Inside a drone's battery, a 500 g block of pouch cells ends in a face 64.6 × 32.6 mm, and a rigid guard plate stands 2 mm in front of it. The battery's shell holds the block sideways and at its far end. Fill that gap so that the cells neither rattle nor strike the plate under 3 g in any direction, and leave a way for the leads, which come out at mid-height 22 mm to each side of the centre: a 3.5 mm lead on one side, and on the other a 3.5 mm lead with a 2 mm one beside it. With six batteries to an aircraft, 18,000 are needed a year.

The gap varies with the cells, so the filler has to give. I use 3 mm foam, squeezed by a third to 2 mm when the battery is closed. It keeps pressing if the gap grows a little.

At 3 g the cells push with 0.5 × 3 × 9.81 = 15 N. Spread over about 1,760 mm² of foam, that is 8 kPa, with no hard spot on the pouches. The foam must press harder than that when squeezed by a third, or the cells leave the shell's far end and rattle. So I ask for at least 10 kPa at that squeeze, which gives 18 N; soft upholstery foam, at about 4 kPa, won't do.

The pad is 62 × 30 mm, 1.3 mm short of the cells' edge on every side, which leaves it room to spread when squeezed. Two 8 mm holes, 22 mm either side of the centre, pass the leads; the fuller side needs about 6 mm. Both holes are alike, so the pad fits either way round. Each keeps 5 mm of foam to the pad's end. Outline and holes are cut together on a steel-rule die.

The model, in FreeCAD:

```python
"""Cell pad."""

import FreeCAD as App
import Part
from FreeCAD import Vector

SIDES = (1, -1)
CELL_LEAD_Y = 22
CELL_PAD = (62, 30, 2)
CELL_PAD_T = 3


def centred(length, width, thickness, r):
    box = Part.makeBox(length, width, thickness, Vector(-length / 2, -width / 2, 0))
    corners = [e for e in box.Edges if e.BoundBox.ZLength > thickness / 2]
    return box.makeFillet(r, corners)


def discs(holes, thickness):
    return [
        Part.makeCylinder(d / 2, thickness + 2, Vector(x, y, -1))
        for d, spots in holes.items()
        for x, y in spots
    ]


CELL_LEAD_HOLES = {8: [(s * CELL_LEAD_Y, 0) for s in SIDES]}


def make_cell_pad():
    length, width, r = CELL_PAD
    pad = centred(length, width, CELL_PAD_T, r)
    return pad.cut(discs(CELL_LEAD_HOLES, CELL_PAD_T))


result = make_cell_pad()
Part.show(result)
```
